Two of these guide a 30 mm wide toothed belt from a flat run up to a robot's drive pulley; the belt's smooth back lies on them, and its steel cords may be bent backward round 40 mm, but those of a standard spare belt only round 60 mm or more. Their axes are 72 mm apart, and both strands of the belt, each 3.8 mm thick, pass between them. Each turns on two sealed bearings of 17 x 35 x 10 mm on a fixed axle, with 34.2 mm of axial room between its collar and its washer. At peak the belt pulls 1.2 kN and turns through 122 degrees, so it loads a roller with 2.1 kN at about 600 r/min. The firm needs 400 a year.

So that a standard spare belt fits too, the tread must be at least 60 mm, and the space between the axes allows little more. At 60 mm the treads are 12 mm apart, which leaves 4.4 mm beside the two strands.

Rims 1.5 mm high keep the belt on. They stand 31 mm apart, 0.5 mm clear of the belt on each side, and make the roller 34 mm long.

The outer rings turn under a load that stands still, so they need a press fit. Their seats are turned 0.012 mm under 35 mm and 10 mm deep, against a shoulder with a 31 mm bore. A ring may itself be 0.011 mm under 35 mm, which leaves a press of only 0.001 mm, and the aluminium loosens by 0.008 mm when it warms by 20 K. With the press alone the rings could therefore creep in their seats, so they are also set in with retaining compound, and with its activator, since it cures slowly on anodised aluminium. A worn bearing then comes out only with heat and a puller. Each bearing takes about half of the 2.1 kN.

Aluminium 6061 keeps the inertia low, and 12.5 mm of wall over the bearings is ample. The roller is turned from bar and anodised.

The model, in FreeCAD:

```python
"""Wide roller."""

import FreeCAD as App
import Part
from FreeCAD import Vector

WIDE = dict(w=30, roller=60, bearing=(17, 35, 10))  # bearing 6003
ROLLER_RIM = 1.5


def turned(*profile):
    """A half section (radius, height) about z."""
    points = [Vector(r, 0, z) for r, z in profile]
    face = Part.Face(Part.makePolygon(points + points[:1]))
    return face.revolve(Vector(0, 0, 0), Vector(0, 0, 1), 360)


def roller_profile(belt):
    (_, outside, deep), wide, tread = belt["bearing"], belt["w"] + 4, belt["roller"] / 2
    seat, land = outside / 2 - 0.006, outside / 2 - 2  # N7, and the rings are set in with retaining compound
    half = [(land, deep), (seat, deep), (seat, 0.5), (seat + 0.5, 0), (tread + ROLLER_RIM, 0), (tread + ROLLER_RIM, 1.5), (tread, 1.5)]
    return half + [(r, wide - z) for r, z in half[::-1]]


profile = roller_profile(WIDE)

result = turned(*profile)
Part.show(result)
```
